The driven wheel of a factory vehicle hangs on one side only, from a turntable above it. This part joins the two. The datum is the wheel's centre.

- The turntable's underside is 150 mm above the axle; the floor is 125 mm below it. Keep 30 mm off the floor.
- The wheel's reducer has its flange 55 mm from the wheel's mid-plane, with a 95 mm spigot 5 mm long and four M10 threads on a 130 mm circle, on the vertical and horizontal axes.
- The motor sits on the far side, on the same axis: flange 110 mm square, 95 mm spigot 3 mm long, four 9 mm holes on a 92 mm square.
- The motor should come off without disturbing the wheel.
- Worst loads at the floor: 12 kN up, 1.5 kN sideways; 600 N m of drive torque.
- Required: 120 a year.

The wheel stands beside its support, so bending out of the plane decides the thickness. I take 25 mm S355 plate, 170 mm wide. Its middle is 67.5 mm from the wheel's, and 12 kN × 67.5 mm plus the side load gives about 1.2 kN m at the row of two 9 mm tooling holes, or 73 MPa. Across the bore only 53 mm of width is left. Even if the whole moment crossed there, the stress would be about 180 MPa.

Reducer and motor have the same spigot size, so one 95 H7 bore centres both. It is bored after the plate is welded to the turntable, because the weld would pull it out of line.

The reducer's screws pass through 11 mm holes on the 130 mm circle, and their heads lie just outside the motor's flange. The motor has its own four M8 threads, so it comes off alone. The lower end is a half circle of 85 mm radius, 40 mm above the floor. The outline is laser-cut.

The model, in CadQuery:

```python
"""Drive cheek. Origin on the axle, in the middle of the plate's thickness, 67.5 mm from the wheel's centre; y is up, z points to the motor."""

import cadquery as cq

WHEEL_D = 250
AXLE = WHEEL_D / 2
CHEEK_T = 25
CHEEK_R = 85
CHEEK_CLAMPS = ((-55, 110), (55, 110))
REDUCER_BOLT_R = 65
CHEEK_PILOT = 95
TURNTABLE_Z = 275
TRACTION_MOTOR = dict(flange=110, body=108, length=178, pilot=CHEEK_PILOT, bolt=46, shaft=19)
FREE_HOLE = {3: 3.4, 4: 4.5, 5: 5.5, 6: 6.6, 8: 9, 10: 11, 12: 13.5, 16: 17.5}
LEAD_IN = 0.5

part = (
    cq.Workplane("XY")
    .workplane(offset=-CHEEK_T / 2)
    .moveTo(-CHEEK_R, 0)
    .threePointArc((0, -CHEEK_R), (CHEEK_R, 0))
    .lineTo(CHEEK_R, TURNTABLE_Z - AXLE)
    .lineTo(-CHEEK_R, TURNTABLE_Z - AXLE)
    .close()
    .extrude(CHEEK_T)
)

# H7 bore through the plate, with a lead-in at both mouths.
part = (
    part.faces(">Z").workplane(origin=(0, 0, 0))
    .hole(CHEEK_PILOT)
    .edges(cq.selectors.RadiusNthSelector(0))
    .chamfer(LEAD_IN)
)

part = (
    part.faces(">Z").workplane(origin=(0, 0, 0))
    .pushPoints(CHEEK_CLAMPS)
    .hole(FREE_HOLE[8])
    .polarArray(REDUCER_BOLT_R, 0, 360, 4)
    .hole(FREE_HOLE[10])
    .rarray(2 * TRACTION_MOTOR["bolt"], 2 * TRACTION_MOTOR["bolt"], 2, 2)
    .hole(8)
)

result = part
```
